A pipette's fastest number wheel has to turn five times for each turn of the dial, in the same direction. This intermediate gear makes the connection. It turns freely on a fixed 1.2 mm axle, 8.4 mm from the common axis of dial and wheel, at up to 144 rpm.

Heights are from the number wheel's drum, on which it rests:

- Number wheel: 20 teeth, module 0.375, 20°, shift +0.45, from 0 to 2.1 mm; root radius 3.45 mm.
- Dial's drive gear: 36 teeth, same module, shift −0.45, from 2.25 to 4.45 mm; root radius 6.11 mm.
- Above 4.45 mm the drive gear widens to a radius of 7.5 mm and covers the space near the axle.
- Behind, the handle's wall is 5.1 mm from the axle's centre.

The load is the counter's drag alone. Expect steam at 121 °C and no regular oiling. Make 60,000 a year.

Two steps share the ratio of five: 36:9 gives four, and 25:20 gives another 1.25. Both fit the one axle, and two meshes keep the direction.

The gear is therefore a 25-tooth wheel with a 9-tooth pinion on top, moulded as one piece in PEEK, which runs dry on the steel axle and withstands steam. All teeth lie in one mould half, so wheel and pinion stay concentric.

The wheel is 1.8 mm high and passes 0.45 mm under the drive gear, which overlaps it. It reaches 4.84 mm from the axle, inside the handle's wall. The pinion ends at 4.3 mm. The wider part of the drive gear then keeps the piece down with 0.15 mm of play, so no clip is needed.

A shift of +0.45 thickens the pinion's nine teeth, and the wheel takes −0.45 to suit its partner. The addendum is 0.85 module, which leaves 0.11 mm at the partners' roots; a full module would halve that. The 1.28 mm bore leaves 0.75 mm of wall under the pinion's teeth.

The model, in FreeCAD:

```python
"""Lay gear. The wider part of the drive gear, from LOCK_Z up, overhangs it and keeps it down."""

from math import acos, cos, pi, radians, sin, sqrt, tan

import FreeCAD as App
import Part
from FreeCAD import Vector

SHELF_Z = 152
DRUM_RISE = 1.85
DRUM_H = 2.8
WHEEL_H = 5.6
AXLE_D = 1.2
AXLE_PLAY = 0.08
DRIVE_M = 0.375
LAY_TEETH = 9
LAY_WHEEL_TEETH = 25
DRIVE_SHIFT = 0.45
THINNING, LAND, END_PLAY = 0.08, 0.1, 0.15  # modules off each tooth; thrust ring on each wheel; over the stack
WHEEL_Z = [SHELF_Z + LAND + k * WHEEL_H for k in range(3)]  # hundreds, tens, units
TENTHS_Z = WHEEL_Z[-1] + WHEEL_H
LAY_Z = TENTHS_Z + DRUM_RISE + DRUM_H
LOCK_Z = 178


def gear(module, count, first, z0, z1, shift=0, addendum=1, thinning=THINNING):
    """Involute teeth of 20 degrees, thinned for backlash, counted from the angle `first`."""
    pressure, pitch = radians(20), module * count / 2
    base, tip, root = pitch * cos(pressure), pitch + (addendum + shift) * module, pitch - (1.25 - shift) * module

    def flank(r, side):
        lean = acos(min(1, base / r))
        half = (pi / 2 + 2 * shift * tan(pressure) - thinning) / count + tan(pressure) - pressure - tan(lean) + lean
        return Vector(r * cos(half), side * r * sin(half), z0)

    def foot(side):
        y = flank(base, side).y
        return Vector(sqrt(root**2 - y**2), y, z0)

    middle = (base + tip) / 2
    edges = []
    for k in range(count):
        turn, half_turn, next_turn = [
            App.Rotation(Vector(0, 0, 1), first + 360 * n / count) for n in (k, k + 0.5, k + 1)
        ]
        foot_1, low_1, middle_1, tip_1, tip_2, middle_2, low_2, foot_2 = [
            turn.multVec(p)
            for p in (
                foot(-1), flank(base, -1), flank(middle, -1), flank(tip, -1),
                flank(tip, 1), flank(middle, 1), flank(base, 1), foot(1),
            )
        ]
        edges += [
            Part.LineSegment(foot_1, low_1).toShape(),
            Part.Arc(low_1, middle_1, tip_1).toShape(),
            Part.LineSegment(tip_1, tip_2).toShape(),
            Part.Arc(tip_2, middle_2, low_2).toShape(),
            Part.LineSegment(low_2, foot_2).toShape(),
            Part.Arc(foot_2, half_turn.multVec(Vector(root, 0, z0)), next_turn.multVec(foot(-1))).toShape(),
        ]
    return Part.Face(Part.Wire(edges)).extrude(Vector(0, 0, z1 - z0))


wheel_top, top = 1.8, LOCK_Z - LAY_Z - END_PLAY
lay = gear(DRIVE_M, LAY_WHEEL_TEETH, -90 + 180 / LAY_WHEEL_TEETH, 0, wheel_top, shift=-DRIVE_SHIFT, addendum=0.85)
lay = lay.fuse(gear(DRIVE_M, LAY_TEETH, -90, wheel_top, top, shift=DRIVE_SHIFT, addendum=0.85))
lay = lay.cut(Part.makeCylinder((AXLE_D + AXLE_PLAY) / 2, top + 2, Vector(0, 0, -1)))

result = lay.removeSplitter()
Part.show(result)
```
